- What it is for: a toy drone's bare camera tube needs a finished front that also hides the opening in the housing behind it.
- Tube: 4.2 mm diameter, standing 2.35 mm forward of a 4.8 mm collar. The collar's front face is the datum.
- Housing: its front lies 0.25 mm behind the datum, with an opening about 5.2 mm wide round the collar.
- View: nothing may stand in front of the tube's end.
- Loads: sideways knocks against furniture. It must not work loose from motor vibration.
- It is fitted by hand to the loose camera before that goes into the craft.
- Mass counts: the whole craft weighs 15 g.
- 200,000 a year, from a toy moulder.

This is a plain ring, so it is moulded in ABS in a simple two-part tool: it parts at the back face, and a pin forms the bore.

The bore is 4.28 mm at the front and 4.32 mm at the back. That leaves 0.04 to 0.06 mm a side round the tube, room for a film of glue, and lets the pin draw. Glue suits a joint that is never opened and must not buzz loose, and a snap would need a groove in the bought tube.

The back face sits on the collar, which sets the depth without a jig. At 7.1 mm across it covers the 5.2 mm opening with nearly 1 mm to spare on each side. The ring is 2.2 mm long, so the tube's end stands 0.15 mm proud and the view stays free. Toward the front the outside tapers to 5.7 mm over a rounded shoulder, which sheds a little mass and lets knocks glance off.

The part in FreeCAD (millimetres):

```python
"""Lens barrel."""

import math

import FreeCAD as App
import Part
from FreeCAD import Vector

BARREL_R = 3.55
BARREL_LONG = 2.2
BARREL_FACE_R = 2.85
BARREL_BEVEL = 0.95
LENS_D = 4.2


def make_lens_barrel():
    """Goes on the lens tube as far as its collar; the back face is on z = 0."""
    bore, bevel = LENS_D / 2 + 0.04, Vector(BARREL_R - 0.03, 0, BARREL_LONG - BARREL_BEVEL)
    back = Vector(BARREL_R, 0, 0)
    front = Vector(BARREL_FACE_R, 0, BARREL_LONG)

    # The bevel's corner is rounded in the profile
    radius = 1
    to_back = (back - bevel).normalize()
    to_front = (front - bevel).normalize()
    inward = (to_back + to_front).normalize()
    half_angle = to_back.getAngle(to_front) / 2
    setback = radius / math.tan(half_angle)
    arc_start = bevel + to_back * setback
    arc_middle = bevel + inward * (radius / math.sin(half_angle) - radius)
    arc_end = bevel + to_front * setback

    sides = Part.makePolygon([
        arc_end,
        front,
        Vector(bore, 0, BARREL_LONG),
        Vector(bore + 0.02, 0, 0),
        back,
        arc_start,
    ])
    rounding = Part.Arc(arc_start, arc_middle, arc_end).toShape()
    section = Part.Face(Part.Wire(sides.Edges + [rounding]))
    return section.revolve(Vector(0, 0, 0), Vector(0, 0, 1), 360)


result = make_lens_barrel()
Part.show(result)
```
